Please close the left wing of our survey drone with an upturned tip that also holds the navigation light.

Datum: the plane where the wing's skins end, the leading edge there and the chord line. The chord is 179 mm, the section 13% thick with 3% camber, the skins 0.62 mm. Inside them the nose strip and rear channel stop 12 mm short of the plane. A 14 mm carbon spar at y 58, z 6 ends 3 mm short of it. With changes in temperature the skins, and your piece with them, move up to 3 mm along the spar.

The aileron ends 26 mm inboard of the plane. Its hinge line is 47 mm ahead of the trailing edge, and it swings 22° up and 28° down. The trailing edge between aileron and tip is yours.

The light is 8 mm across and shines from the underside. Span leaves you 52 mm outboard. Air load is about 6 N. 80 a year.

This shape curves in every direction and has to be hollow, which at 80 a year is a case for sintered PA12, painted. The wall is 0.95 mm; the last 13 mm of span at the tip are solid.

Over 48 mm the chord shrinks from 179 to 77 mm and the section turns up to 74°, rising 40 mm. It stays within the span allowed.

A 12 mm spigot fills the free length inside the skins and is bonded there. The spar enters a 14.5 mm bore that runs 2 mm past the joint. That leaves 5 mm beyond the spar's end, more than the 3 mm of travel, so cold, which shortens the plastic skins but hardly the carbon spar, never pushes the tip off.

A wedge of fixed trailing edge reaches inboard to within 1.2 mm of the aileron. It is hollow too, and a 6 mm hole lets its powder out. The light is bonded into an 8.4 mm bore from below, in a thickened seat.

The model, in CadQuery:

```python
"""Left winglet. x runs out along the span from the aircraft's centreline, y aft, z up from the chord plane; the brief's datum lies at x 1198, y 569.8, z 0."""

import math
import cadquery as cq

BOND = 0.18  # bond line under a formed skin, and in a seat that stays as it is sintered
FIT = 0.1  # bond line or play between cut pieces, and in a sintered seat that is milled to size
LEAD_IN = 0.5  # chamfer at the mouth of a bore
WALL = 0.95
ROOT_X, KINK_X, TIP_X = 132, 472, 1198
WING_LE, WING_LE_SWEEP = 533, 2.9
WING_TE, WING_TE_SWEEP = 833, -4  # at the centreline
FLAP_CHORD, TE_T = 47, 1.0  # of all control surfaces
WING_FOIL = (0.13, 0.03, 10.5, -2.8)  # thickness, camber, upper and lower surface at the hinge line
SKIN = 0.62
AILERON_X, END_GAP = (764, 1172), 1.2
SPAR_Y = 628
SPAR_Z = 6
OUTER_SPAR_D = 14
TIP_BORE_END = TIP_X + 2
TIP_SPIGOT = 12
WINGLET = ((1210, 2, 16, 573, 750), (1222, 7, 32, 580, 753), (1233, 15, 48, 597, 755), (1241, 27, 62, 629, 758), (1246, 40, 74, 683, 760))
LIGHT_AT, LIGHT_D = (1208, 640), 8


def tan(degrees):
    return math.tan(math.radians(degrees))


def cos(degrees):
    return math.cos(math.radians(degrees))


def sin(degrees):
    return math.sin(math.radians(degrees))


def block(xs, ys, zs):
    """A block between these limits."""
    return cq.Workplane(origin=(xs[0], ys[0], zs[0])).box(xs[1] - xs[0], ys[1] - ys[0], zs[1] - zs[0], centered=False)


def about(size, middle=0):
    return middle - size / 2, middle + size / 2


def blend(rows, at):
    """The row at a place between the given rows, on curves that never overshoot them."""
    rates = [[(v - u) / (b[0] - a[0]) for u, v in zip(a, b)] for a, b in zip(rows, rows[1:])]
    slopes = [rates[0], *([2 * p * q / (p + q) if p * q > 0 else 0 for p, q in zip(a, b)] for a, b in zip(rates, rates[1:])), rates[-1]]
    k = min(max(sum(row[0] <= at for row in rows) - 1, 0), len(rows) - 2)
    h = rows[k + 1][0] - rows[k][0]
    t = (at - rows[k][0]) / h
    return [(1 + 2 * t) * (1 - t) ** 2 * a + t * (1 - t) ** 2 * h * p + t * t * (3 - 2 * t) * b + t * t * (t - 1) * h * q
            for a, b, p, q in zip(rows[k], rows[k + 1], slopes[k], slopes[k + 1])][1:]


def foil_points(nose, hinge, foil, side, inset=0):
    """Stations and heights of one surface of a four-digit aerofoil, from its nose to the hinge line."""
    thick, camber, *at_hinge = foil
    chord = hinge - nose + FLAP_CHORD
    last = 1 - FLAP_CHORD / chord

    def plain(u):
        half = 5 * thick * (0.2969 * math.sqrt(u) - 0.126 * u - 0.3516 * u**2 + 0.2843 * u**3 - 0.1015 * u**4)
        mean = camber * (1 - ((u - 0.4) / (0.4 if u < 0.4 else 0.6)) ** 2)
        return chord * (mean + side * half)

    def height(u):
        return plain(u) + (at_hinge[side < 0] - plain(last)) * (u / last) ** 2

    points = [(nose + inset, 0)]
    for k in range(1, 15):
        u = last * (k / 14) ** 2
        lean = math.atan((height(u + 1e-6) - height(u)) / (1e-6 * chord))
        points.append((nose + u * chord + side * inset * math.sin(lean) * (k < 14), height(u) - side * inset * math.cos(lean)))
    return points


def foil_edge(points):
    """A surface of an aerofoil through its points, square to the chord at the nose."""
    chord = (points[-1] - points[0]).normalized()
    first = points[1] - points[0]
    ways = [first - chord * first.dot(chord), (points[-1] - points[-2]) * 1.5 - (points[-2] - points[-3]) * 0.5]
    return cq.Edge.makeSpline(points, tangents=ways, parameters=[float(k) for k in range(len(points))], scale=False)


def foil_wire(upper, lower, tail=()):
    """An aerofoil, cut off at the hinge line or run out to the two points of its trailing edge."""
    corners = [upper[-1], *tail, lower[-1]]
    return cq.Wire.assembleEdges([foil_edge(upper), *(cq.Edge.makeLine(a, b) for a, b in zip(corners, corners[1:])), foil_edge(lower)])


def wing_le(x):
    return WING_LE + max(x - KINK_X, 0) * tan(WING_LE_SWEEP)


def wing_te(x):
    return WING_TE + x * tan(WING_TE_SWEEP)


def wing_points(x, side, inset=0):
    """One surface of the wing at x: straight rulings from the root to the kink, and from there to the tip."""
    ends = (ROOT_X, KINK_X) if x <= KINK_X else (KINK_X, TIP_X)
    a, b = ([cq.Vector(e, *p) for p in foil_points(wing_le(e), wing_te(e) - FLAP_CHORD, WING_FOIL, side, inset)] for e in ends)
    return [p + (q - p) * ((x - ends[0]) / (ends[1] - ends[0])) for p, q in zip(a, b)]


def wing_section(x, inset=0):
    return foil_wire(wing_points(x, 1, inset), wing_points(x, -1, inset))


def wing_core(xs, inset=SKIN + BOND):
    """The room between the skins; a stretch that crosses the kink names it as well."""
    return cq.Solid.makeLoft([wing_section(x, inset) for x in xs], True)


def height_at(points, y):
    return blend([(p.y, p.z) for p in points], y)[0]


def scaled_section(x, nose, tail, place, inset=0, growth=(1, 1)):
    """The wing's section at x, stretched from nose to tail; place turns a station and a height into a point."""
    ratio = (tail - nose) / (wing_te(x) - wing_le(x))
    upper, lower = ([place(nose + (q.y - wing_le(x)) * ratio, p.z * grow + q.z - p.z) for p, q in zip(wing_points(x, side), wing_points(x, side, inset))]
                    for side, grow in zip((1, -1), growth))
    edge = [place(tail, side * (TE_T / 2 - inset)) for side in (1, -1)]
    return foil_wire(upper, lower, [p + (q - p) * (0.6 if inset else 1) for p, q in zip((upper[-1], lower[-1]), edge)])  # a room ends short of the trailing edge


# The aileron's frame lies on the chord plane, x along the hinge line from its inner end, y aft.
AILERON_FRAME = cq.Location((AILERON_X[0], wing_te(AILERON_X[0]) - FLAP_CHORD, 0), (0, 0, 1), WING_TE_SWEEP)
AILERON_CHORD = FLAP_CHORD * cos(WING_TE_SWEEP)
AILERON_TOP, AILERON_BOTTOM = WING_FOIL[2:]


def wedge(y):
    """Upper and lower surface at y behind the hinge line."""
    return [z + (side * TE_T / 2 - z) * y / AILERON_CHORD for z, side in ((AILERON_TOP, 1), (AILERON_BOTTOM, -1))]


def hinge_x(x):
    """A place on the span, measured along the aileron's hinge line."""
    return (x - AILERON_X[0]) / cos(WING_TE_SWEEP)


def stub_room(xs, front, wall):
    """The hollow in the fixed trailing edge beside the aileron."""
    deep = AILERON_CHORD * (1 - 3.4 / (AILERON_TOP - AILERON_BOTTOM))
    (a, b), m = xs, tan(WING_TE_SWEEP)
    ends = (
        cq.Workplane(origin=(0, 0, -40))
        .polyline([(a - 10 * m, -10), (b - 10 * m, -10), (b + 60 * m, 60), (a + 60 * m, 60)])
        .close()
        .extrude(80)
    )
    room = (
        cq.Workplane("YZ", origin=(a - 20, 0, 0))
        .polyline([(y, wedge(y)[side < 0] - side * wall) for y, side in ((front, -1), (deep, -1), (deep, 1), (front, 1))])
        .close()
        .extrude(b - a + 40)
        .intersect(ends)
    )
    return room.val().moved(AILERON_FRAME)


def winglet_form(rows, inset):
    sections = []
    for x, z, cant, nose, tail in rows:
        ratio = (tail - nose) / (wing_te(TIP_X) - wing_le(TIP_X))
        thin = ratio * (1 - cant / 150)
        sections.append(scaled_section(TIP_X, nose + inset * (1 + cant / 30), tail, lambda y, h: cq.Vector(x - h * sin(cant), y, z + h * cos(cant)), inset, (thin, thin)))
    return cq.Solid.makeLoft(sections)


LIGHT_Z = height_at(wing_points(TIP_X, -1), LIGHT_AT[1]) + 2


def light_round(d, zs):
    """A round about the light's axis, between heights measured from its seat."""
    return cq.Workplane(origin=(*LIGHT_AT, LIGHT_Z + zs[0])).circle(d / 2).extrude(zs[1] - zs[0])


def make_left_winglet():
    """The upturned tip, with a spigot into the skins and the stub of trailing edge beside the aileron."""
    rows = ((TIP_X, 0, 0, wing_le(TIP_X), wing_te(TIP_X)), *WINGLET)
    stub = [cq.Wire.makePolygon([cq.Vector(x, wing_te(x) + y, z) for y, z in ((FIT - FLAP_CHORD, AILERON_BOTTOM + 0.05), (-0.05, 0.03 - TE_T / 2), (-0.05, TE_T / 2 - 0.03), (FIT - FLAP_CHORD, AILERON_TOP - 0.06))], close=True)
            for x in (AILERON_X[1] + END_GAP, TIP_X)]
    powder_hole = (
        cq.Workplane(cq.Plane((hinge_x(TIP_X - TIP_SPIGOT / 2), -6, (AILERON_TOP + AILERON_BOTTOM) / 2), (-1, 0, 0), (0, 1, 0)))
        .circle(3)
        .extrude(9)
    )
    room = (
        cq.Workplane(obj=winglet_form(((TIP_X + 2, *rows[0][1:]), *rows[1:4]), WALL))
        .union(wing_core((TIP_X - TIP_SPIGOT - 1, TIP_X + 3), SKIN + BOND + WALL))
        .cut(block((0, TIP_X + 4), (wing_te(TIP_X) - FLAP_CHORD - 2, WING_TE), (-30, 60)))
        .cut(block((0, TIP_X + 1), about(OUTER_SPAR_D + 4, SPAR_Y), (-30, 30)))
        .cut(light_round(LIGHT_D + 4, (-5, 5)))
        .union(stub_room((hinge_x(AILERON_X[1]) + 2 * END_GAP, hinge_x(TIP_X) - 1), 1.2, WALL + FIT))
        .union(powder_hole.val().moved(AILERON_FRAME))  # lets the powder out
    )
    spar_r, spar_depth = (OUTER_SPAR_D + 0.5) / 2, TIP_BORE_END - TIP_X + TIP_SPIGOT
    spar_bore = (
        cq.Workplane(origin=(TIP_X - TIP_SPIGOT, SPAR_Y, SPAR_Z))
        .polyline([(0, 0), (0, spar_r + LEAD_IN), (LEAD_IN, spar_r), (spar_depth, spar_r), (spar_depth, 0)])
        .close()
        .revolve(360, (0, 0, 0), (1, 0, 0))
    )
    return (
        cq.Workplane(obj=winglet_form(rows, 0))
        .union(wing_core((TIP_X - TIP_SPIGOT, TIP_X), SKIN + BOND + FIT / 2))
        .union(cq.Solid.makeLoft(stub, True))
        .cut(room)
        .cut(spar_bore)
        .cut(light_round(LIGHT_D + 2 * BOND, (-10, 6)))
    )


result = make_left_winglet()
```
